This tube links the right hip drive of a lifting suit to the fitting between the wearer's shoulder blades, and carries the lumbar support on its way. Coordinates are in mm from the foot of the back: x forward, y left, z up, with the wearer stooped.

- Hip socket: 16 mm bore, 31 deep, mouth at (−25, −250, 69), axis (0.342, 0, 0.940).
- Upper fitting: 16 mm bore, 38 long, mouth at (306, −68, 259), axis (0.914, 0, 0.407).
- Lumbar clamp: grips 26 mm of straight tube centred at (58, −119, 140), axis (0.965, 0.203, 0.163).
- An electronics box stands ahead of the hip socket's axis, 11 mm from it at the nearest, and reaches inboard to y = −198. Pass behind it.
- Loads: 175 N at the lumbar clamp. A second tube shares the hip's 36 N m, but this one must survive it alone.
- Knocks, sweat, rough handling. 100 a year.

Three straight grips in three directions call for one bent tube, with no joints to work loose. It is drawn 6061, 16 × 1.5 mm, bent over a mandrel in the softer T4 temper, then aged to T6 and powder coated. Tube bought as T6 would crack: the bends stretch its outside by 22%, and T6 breaks at some 10%.

From the hip socket the tube rises just far enough for its clamp, then turns inboard by 86° behind the electronics box. A second bend of 84° sends it forward along the back, through the lumbar clamp. Bends of 27° and 16° line it up with the upper fitting. All four share one 36 mm radius, so one die makes them. The straight ends are 43 and 47 mm long, more than the 31 and 38 mm that the sockets grip. Mask those 31 and 38 mm from the powder: its 0.06 to 0.1 mm a side would keep the tube out of the 16 mm bores.

The section modulus is 227 mm³. The whole 36 N m gives 159 MPa. The lumbar 175 N, taken as a central load on a 422 mm span, adds 81 MPa. The sum of 240 MPa stays under the alloy's typical yield of about 275 MPa, but just reaches the 240 MPa that drawn T6 tube is guaranteed to have. The only sure margin lies in the sum itself, which adds the hip's peak at the socket to the lumbar peak at mid-span.

CAD program (FreeCAD, mm):

```python
"""Right rear back tube."""

from math import cos, tan

import FreeCAD as App
import Part
from FreeCAD import Vector

HIP_X, HIP_Z = 29, 5  # the hip axis
HIP_Y = 250  # plane of the back tubes' sockets from the middle: hips of 385 pass between the covers
LEAN = 12  # of the hip housings, forward
TUBE_D, BEND_R = 16, 36
TUBE_WALL = 1.5
SOCKET_X, SOCKET_TILT = 73, 8  # each socket's axis from the hip axis, and its lean toward the other
SOCKET_Y, SOCKET_DEPTH = (8, 42), 31  # along that axis
REAR_RISE, REAR_CORNERS = 88, [Vector(-24, -136, 126), Vector(166, -96, 158)]
FITTING_AT, FITTING_SLOPE, FITTING_LEAD = Vector(296, -68, 281), 24, 14  # mouth of the front tube's bore, FITTING_PITCH above this tube's; slope of both; from the last corner to the mouth
FITTING_L = 38
FITTING_PITCH = 24

X, Y, Z = Vector(1, 0, 0), Vector(0, 1, 0), Vector(0, 0, 1)


def back_tube_corners():
    drive = App.Placement(Vector(HIP_X, -HIP_Y, HIP_Z), App.Rotation(Y, LEAN) * App.Rotation(X, 90))
    # In the drive's frame; y runs up the tube
    socket = App.Placement(Vector(), App.Rotation(Z, -SOCKET_TILT)) * App.Placement(Vector(-SOCKET_X, 0, 0), App.Rotation())
    seat = drive * socket
    fitting = App.Placement(FITTING_AT, App.Rotation(Y, -FITTING_SLOPE))
    lower = [seat.multVec(Vector(0, y, 0)) for y in (SOCKET_Y[1] - SOCKET_DEPTH, REAR_RISE)]
    upper = [fitting.multVec(Vector(x, 0, -FITTING_PITCH)) for x in (-FITTING_LEAD, FITTING_L)]
    return lower + REAR_CORNERS + upper


def bent_tube(corners):
    edges = []
    start = corners[0]
    for before, corner, after in zip(corners, corners[1:], corners[2:]):
        come, go = (corner - before).normalize(), (after - corner).normalize()
        half = come.getAngle(go) / 2
        setback = BEND_R * tan(half)
        bend_start = corner - come * setback
        bend_middle = corner + (go - come).normalize() * (BEND_R / cos(half) - BEND_R)
        bend_end = corner + go * setback
        edges.append(Part.LineSegment(start, bend_start).toShape())
        edges.append(Part.Arc(bend_start, bend_middle, bend_end).toShape())
        start = bend_end
    edges.append(Part.LineSegment(start, corners[-1]).toShape())
    path = Part.Wire(edges)

    def swept(radius):
        profile = Part.Wire([Part.makeCircle(radius, corners[0], corners[1] - corners[0])])
        return path.makePipeShell([profile], True, False)

    return swept(TUBE_D / 2).cut(swept(TUBE_D / 2 - TUBE_WALL))


result = bent_tube(back_tube_corners())
Part.show(result)
```
